- Joins a 250 mm mower blade to its motor shaft. It turns at 3,600 rpm, with 0.55 N·m at peak plus strikes on stones and roots.
- Datum: the blade's upper face on the shaft axis; up is positive; mm.
- Blade: 2 thick, Ø20 centre hole, and four 5.5 holes for M5 screws: radius 17 at 45° and 225°, radius 19 at 125° and 305°.
- Shaft: Ø12, with a shoulder at +20 and its tip at −1. Parallel key 4 × 4 × 16; an M5 end screw with an Ø15 washer pulls upward.
- The motor housing starts at +22.
- Wet grass and sap. The owner changes the blade.
- 8,000 a year.

Runout matters at this speed, so pilot, blade face and bore are turned in one chucking from aluminium bar. The pilot is 19.88 mm across and centres the blade within 0.06 mm a side.

The hub is 20 mm high above the blade, so it meets the shaft's shoulder. The pilot reaches down the blade's full 2 mm, 1 mm past the shaft's tip. The end washer therefore presses on the hub and not on the shaft.

A 48 mm flange, 9 mm thick, holds the M5 threads. Above it a 24 mm boss leaves 4.2 mm of wall outside the keyway. At 0.55 N·m the key carries 0.55 / 0.006 = 92 N; the rest of its strength is for strikes.

The screw holes repeat the blade's uneven pattern, which doesn't line up when the blade is upside down.

The model, in CadQuery:

```python
"""Blade hub."""

import math
import cadquery as cq

BLADE_T = 2
BLADE_PILOT = 20
BLADE_HOLES = [(17, 45), (19, 125)]  # radius and angle of two pairs, which don't meet the hub's if the blade is upside down
BLADE_HUB = dict(d=48, flange=9, boss=24, high=20, bore=12)
HUB_PILOT = BLADE_PILOT - 0.12
KEY = dict(w=4, long=16, z=11.5, shaft=2.5, hub=1.8, slot=4.05)  # DIN 6885; z is its middle above the blade's underside, so 9.5 above the datum; then the depths of its keyways, and the width of the hub's (D10)


def polar(r, angle):
    return r * math.cos(math.radians(angle)), r * math.sin(math.radians(angle))


def blade_screws():
    return [polar(r, angle + turn) for turn in (0, 180) for r, angle in BLADE_HOLES]


r, flange, boss, high = BLADE_HUB["d"] / 2, BLADE_HUB["flange"], BLADE_HUB["boss"] / 2, BLADE_HUB["high"]
bore, pilot = BLADE_HUB["bore"] / 2, HUB_PILOT / 2
hub = (
    cq.Workplane("XZ")
    .polyline([(bore, -BLADE_T), (pilot - 0.3, -BLADE_T), (pilot, 0.3 - BLADE_T), (pilot, 0), (r - 0.4, 0), (r, 0.4), (r, flange - 0.4), (r - 0.4, flange), (boss, flange), (boss, high - 0.4),
               (boss - 0.4, high), (bore, high)])
    .close()
    .revolve(360, (0, 0, 0), (0, 1, 0))
)
screws = cq.Workplane("XY").pushPoints(blade_screws()).circle(5 / 2).extrude(flange)
keyway = cq.Workplane("XY", origin=(0, 0, -BLADE_T)).box(bore + KEY["hub"], KEY["slot"], high + BLADE_T, centered=(False, True, False))

result = hub.cut(screws).cut(keyway)
```
